- This ring joins a cryopump's vessel to the customer's gate valve and carries the whole pump.
- Datum: the sealing face.
- Valve: CF200, 200 mm bore, 24 tapped M8 holes on a 231.8 mm circle. The copper gasket lies in a 222.2 mm recess and is cut by a knife edge of 216.9 mm diameter.
- Vessel: 206 mm outside, 202 mm inside, its rim 6.5 mm behind the face.
- Behind the flange a 17 mm purge stub leaves the vessel radially, 45 degrees round from a 108 mm side neck, whose axis lies 97 mm behind the face. Screws with 13 mm heads must pass the stub.
- Load: a pump of up to 35 kg hanging down, plus 0.25 bar inside during regeneration. Otherwise high vacuum.
- The pump may be set down on this face before it is fitted.
- 1,200 a year.

The gasket needs a sharp, round knife edge, so the flange is turned from a forged 304L ring and the edge's 20 degree flank is ground. The tip lies 0.65 mm below the outer rim, so a pump set down on its face doesn't rest on it.

At the back, a 206.2 mm socket 18 mm deep takes the vessel for welding. Its stop leaves 5.3 mm of metal behind the seal recess, and the 202 mm bore runs on flush with the vessel.

The 24 holes are 8.4 mm, clearance for M8. They are turned half a pitch, so the purge stub lies midway between two of them. Each is then 15.1 mm to the side of the stub's axis, just enough for a 13 mm head beside a 17 mm stub. The neck comes within 18.5 mm of the flange's back, too close to put in a screw that must reach through 24.5 mm, so the four holes over it take studs, set in the valve beforehand, and nuts.

The hanging load is small: 35 kg is 343 N, and 0.25 bar on the knife's circle adds 924 N, together 53 N a screw on average. The ring is 254 mm across and 24.5 mm thick.

CAD program (FreeCAD, mm):

```python
"""Inlet flange."""

import math
import FreeCAD as App
import Part
from FreeCAD import Vector


def polar(r, angle, z=0):
    return Vector(r * math.cos(math.radians(angle)), r * math.sin(math.radians(angle)), z)


def circle_of(d, count, z=0, start=0):
    return [polar(d / 2, start + 360 * k / count, z) for k in range(count)]


VESSEL_R = 103
VESSEL_WALL = 2
CF_D, CF_T, CF_CIRCLE, CF_WALL, CF_KNIFE, CF_FLANK, CF_SOCKET = 254, 24.5, 231.8, 222.2, 216.9, 20, 18  # CF200 flange; on a tapped mate, the four holes over the neck take studs and nuts
VESSEL_BORE = 2 * (VESSEL_R - VESSEL_WALL)

# Profiles as corners (radius, z)
INLET_FLANGE = [
    (CF_D / 2 - 1, -CF_T),
    (CF_D / 2, -CF_T + 1),
    (CF_D / 2, -1),
    (CF_D / 2 - 1, 0),
    (VESSEL_BORE / 2, 0),
    (VESSEL_BORE / 2, -CF_T + CF_SOCKET),
    (VESSEL_R + 0.1, -CF_T + CF_SOCKET),
    (VESSEL_R + 0.1, -CF_T),
]
KNIFE_RECESS = [
    (100, 0),
    (100, -1.2),
    (CF_KNIFE / 2 - 0.2, -1.2),
    (CF_KNIFE / 2, -0.65),
    (CF_WALL / 2, -0.65 - (CF_WALL - CF_KNIFE) / 2 * math.tan(math.radians(CF_FLANK))),
    (CF_WALL / 2, 0),
]
HOLE_D = 8.4
INLET_HOLES = circle_of(CF_CIRCLE, 24, -CF_T, -7.5)


def revolved(points):
    corners = [Vector(r, 0, z) for r, z in points]
    face = Part.Face(Part.makePolygon(corners + corners[:1]))
    return face.revolve(Vector(0, 0, 0), Vector(0, 0, 1), 360)


flange = revolved(INLET_FLANGE).cut(revolved(KNIFE_RECESS))
flange = flange.cut([Part.makeCylinder(HOLE_D / 2, CF_T, p) for p in INLET_HOLES])

result = flange
Part.show(result)
```
